- This piece joins a robot's wrist housing to the gear that bends it, and carries the wrist in its main bearing. A second shaft runs through its middle.
- Datum 0: floor of the housing's 55 mm H7 seat, which is 2 deep. Distances count toward the gear.
- Housing floor: a 42 mm circle of twelve places, ten M4 threads and two opposite 4 mm dowel holes.
- Lip seal for a 55 mm shaft: 4 to 12.
- Main bearing, 50 mm bore: 14 to 22. The gear's own pilot fills the bore's outer end.
- Gear face at 20, with a 0.5 mm shim under it.
- Inner shaft: two angular contact bearings 12 x 24 x 6, back to back, at 0 to 6 and 13 to 19.
- Peak torque 80 N m; 430 degrees/s.
- Oil inside, wet spray outside. 200 a year.

A seal track, three bearing seats and a torque joint have to share one axis. I make them in one turned piece of 420 stainless, hardened against lip wear and then ground on the seal and bearing diameters.

The outside is 54.98 mm up to level 11.4, which serves as spigot and seal track. A lead-in narrows it to 52 mm at level 14. There it steps down to a 50 mm journal, and the step locates the main bearing. The hub ends at 19.5, so the gear bears on its shim. The outer small bearing ends 0.5 mm inside that face and is not pinched.

The hub goes into the lip seal with its step leading. A chamfer of only 0.4 mm on the step's edge would start at 54.2 mm, wider than the relaxed lip, and could cut it. So this edge has a smooth lead-in at 30 degrees to the axis, from 54.98 down to 52 mm over the last 2.6 mm. The lip runs clear of it, and the main bearing keeps a shoulder 1 mm high.

Between the two 24 mm bores a 21 mm land, 7 long, backs both small bearings.

Ten 4.5 mm holes let the gear's screws pass into the housing, and two 4 mm holes are reamed for dowels. If the screws slipped, the dowels would share 80/0.021 = 3.8 kN, about 150 MPa each. The wall outside the screw holes is only 1.75 mm at the journal.

The model, in CadQuery:

```python
"""J5 hub. z counts from the wrist's centre toward the gear: the brief's datum 0 lies at z = 38."""

import math
import cadquery as cq

FIT = 0.02  # off a spigot or shaft that slides into an H7 seat
SHIM = 0.5  # nominal: each shim's thickness is chosen at assembly
CLEAR = {4: 4.5}  # ISO 273


def polar(r, angle):
    return r * math.cos(math.radians(angle)), r * math.sin(math.radians(angle))


def bolt_circle(pcd, count):
    return [polar(pcd / 2, 360 * k / count) for k in range(count)]


J5_SEAL = (55, 68, 8)
HUB_DOWELS = bolt_circle(42, 2)
HUB_SCREWS = [at for k, at in enumerate(bolt_circle(42, 12)) if k % 6]
J5_JOURNAL, HUB_LAND, RING_SEAT = 50, (44, 51), 58
HUB_END = RING_SEAT - SHIM
HUB_LEAD = (52, 2.6)  # diameter at the step, and length: a smooth lead-in at 30 degrees to the axis, so that the step doesn't cut the seal's lip
J5_HUB = [
    ((J5_SEAL[0] - FIT) / 2, 38),
    ((J5_SEAL[0] - FIT) / 2, 52 - HUB_LEAD[1]),
    (HUB_LEAD[0] / 2, 52),
    (J5_JOURNAL / 2, 52),
    (J5_JOURNAL / 2, HUB_END),
    (24 / 2, HUB_END),
    (24 / 2, HUB_LAND[1]),
    (21 / 2, HUB_LAND[1]),
    (21 / 2, HUB_LAND[0]),
    (24 / 2, HUB_LAND[0]),
    (24 / 2, 38),
]

hub = cq.Workplane("XZ").polyline(J5_HUB).close().revolve(360, (0, 0, 0), (0, 1, 0))

# both ends, then the land in the bore
hub = hub.faces("<Z or >Z").edges().chamfer(0.4)
hub = hub.edges(cq.selectors.RadiusNthSelector(0)).chamfer(0.4)

# screws
hub = hub.faces(">Z").workplane(origin=(0, 0, HUB_END)).pushPoints(HUB_SCREWS).hole(CLEAR[4])

# dowels
hub = hub.faces(">Z").workplane(origin=(0, 0, HUB_END)).pushPoints(HUB_DOWELS).hole(4)

result = hub
```
